Warm air from a refrigerator's machine bay leaves at the back, and this cover must let it out while keeping fingers off the fan and hot pipes. A 12 mm test finger must not get in.

Positions are from the cabinet's centreline (right positive, seen from the front) and the floor. The opening runs from 381 left to 222 right, where an electrical panel begins, and from the base at 100 up to the back panel's edge at 402. The cover lies flat on the frame. Its 4.2 mm screws sit at 369 left, 125 and 355 up, and at 197 right, 113 and 391 up.

The fan is 200 mm across, so leave at least twice its disc area open. The cover also braces the bay's corner post against sideways sway. The air is warm and sometimes damp. Quantity: 2,000 a year.

Fan and fingers set the pattern. The fan's disc is 0.031 m², so at least 0.063 m² must be open. I use 102 slots of 76 x 9 in three rows of 34: each is 667 mm², together 0.068 m². At 9 wide they stop the 12 mm finger.

The slots stand upright at 16 pitch, which leaves 7 mm bars, with 8 mm between rows. A solid border of about 30 mm all round takes the screws and makes the sheet a shear panel, which is what braces the post.

It is a flat laser blank, 601 x 300 and 1.21 thick, with 1 mm of gap to each neighbour. No bends are needed, since the frame holds it flat. Galvanised DX51D stands the damp air without paint. Holes of 4.8 give the 4.2 screws some play.

CAD program (CadQuery, mm):

```python
"""Rear guard."""

import cadquery as cq

HALF = 381
DEPTH = 755
SKIN = 0.76
PANEL = 1.21
DECK, BACK_LOW = 380, 402  # roof of the machine bay; lower edge of the back
REAR = SKIN - DEPTH  # face of the rear flanges
POST_Y = HALF - 12
POST_Z = (125, 355)
CASTOR_H = 80
RAIL_H = 20
BASE = CASTOR_H + RAIL_H
POWER_Y = 222  # inner edge of the power panel
CLEAR = 4.8

REAR_SCREWS = [(POWER_Y - 25, z) for z in (BASE + 13, DECK + 11)] + [(-POST_Y, z) for z in POST_Z]

screw_holes = (
    cq.Workplane("YZ", origin=(REAR, 0, 0))
    .pushPoints(REAR_SCREWS)
    .circle(CLEAR / 2)
    .extrude(6, both=True)
)

guard = (
    cq.Workplane("YZ", origin=(REAR, (POWER_Y - HALF) / 2, (BASE + BACK_LOW) / 2))
    .rect(POWER_Y + HALF - 2, BACK_LOW - BASE - 2)
    .rarray(16, 84, 34, 3)
    .slot2D(76, 9, 90)
    .extrude(-PANEL)
    .cut(screw_holes)
)

result = guard
```
